The sheet covers of a robot's mast need something to hold on to at their lower edge, one piece on each side, 100 a year. Taking the top of the mast's base plate and the middle of the cover's side as datum, the cover's inner face stands upright with a flat 105.5 mm long and M4 screw holes 35 mm either side of the middle, 7.5 mm up; the 10 mm base plate has 4.5 mm holes 5 mm inside that face, 20 mm either side. A corner bracket begins 19.5 mm inside the cover and a motor hangs 27 mm above the plate, and if the covers alone carried a push on the mast, each side would be lifted with 150 N.

A plain block of bar does this job: 10 × 90 × 15 mm, in 6061, sawn off flat stock and tapped from two sides. There is nothing to mill.

The 10 mm thickness puts the base plate's screws in the middle of the block while its outer face touches the cover. The 15 mm height does the same for the cover's screws at 7.5 mm. Both sizes stay well clear of bracket and motor, and the 90 mm length fits the cover's flat.

The side threads are M4 right through, so the same block serves left and right. The threads from below are M4, 10 mm deep, and stand 15 mm along from the side ones, so the holes don't meet. With 150 N on two screws, each side screw carries 75 N. The cover pulls at the block's outer face, 10 mm from the inner edge on which the block would tip, and the screws from below stand 5 mm from that edge, so each of them takes up to 150 N. Both are little for M4 in aluminium.

The part in build123d (millimetres):

```python
"""Cover block. Its origin is the middle of its underside, on the base plate and 5 mm inside the cover's inner face; y runs along the cover."""

from build123d import *

UP = (0, 0, 1)
DOWN = (0, 0, -1)
RIGHT = (1, 0, 0)
SIDES = (-1, 1)
ON, UNDER = (Align.CENTER, Align.CENTER, Align.MIN), (Align.CENTER, Align.CENTER, Align.MAX)
PITCH = {3: 0.5, 4: 0.7, 5: 0.8, 6: 1, 8: 1.25}
TAP_DRILL = {3: 2.5, 4: 3.3, 5: 4.2, 6: 5, 8: 6.8}


def spot(x, y, z, way=UP):
    """The place of a screw hole: the middle of its mouth, and the way the screw's head looks."""
    return Location(Plane((x, y, z), x_dir=UP if way[0] else RIGHT, z_dir=way))


COVER_BLOCK, BLOCK_SIDE_V, BLOCK_FOOT_V = (10, 90, 15), 35, 20


def drill(spots, d, depth):
    with Locations(*spots):
        Cylinder(d / 2, depth, align=UNDER, mode=Mode.SUBTRACT)


def tap(spots, d, depth):
    """Blind tapped holes: the core hole runs three pitches further."""
    drill(spots, d, depth)
    drill(spots, TAP_DRILL[d], depth + 3 * PITCH[d])


BLOCK_SIDE_HOLES = [spot(COVER_BLOCK[0] / 2, s * BLOCK_SIDE_V, COVER_BLOCK[2] / 2, RIGHT) for s in SIDES]
BLOCK_FOOT_HOLES = [spot(0, s * BLOCK_FOOT_V, 0, DOWN) for s in SIDES]

with BuildPart() as p:
    Box(*COVER_BLOCK, align=ON)
    drill(BLOCK_SIDE_HOLES, 4, COVER_BLOCK[0])
    tap(BLOCK_FOOT_HOLES, 4, 10)

result = p.part
```
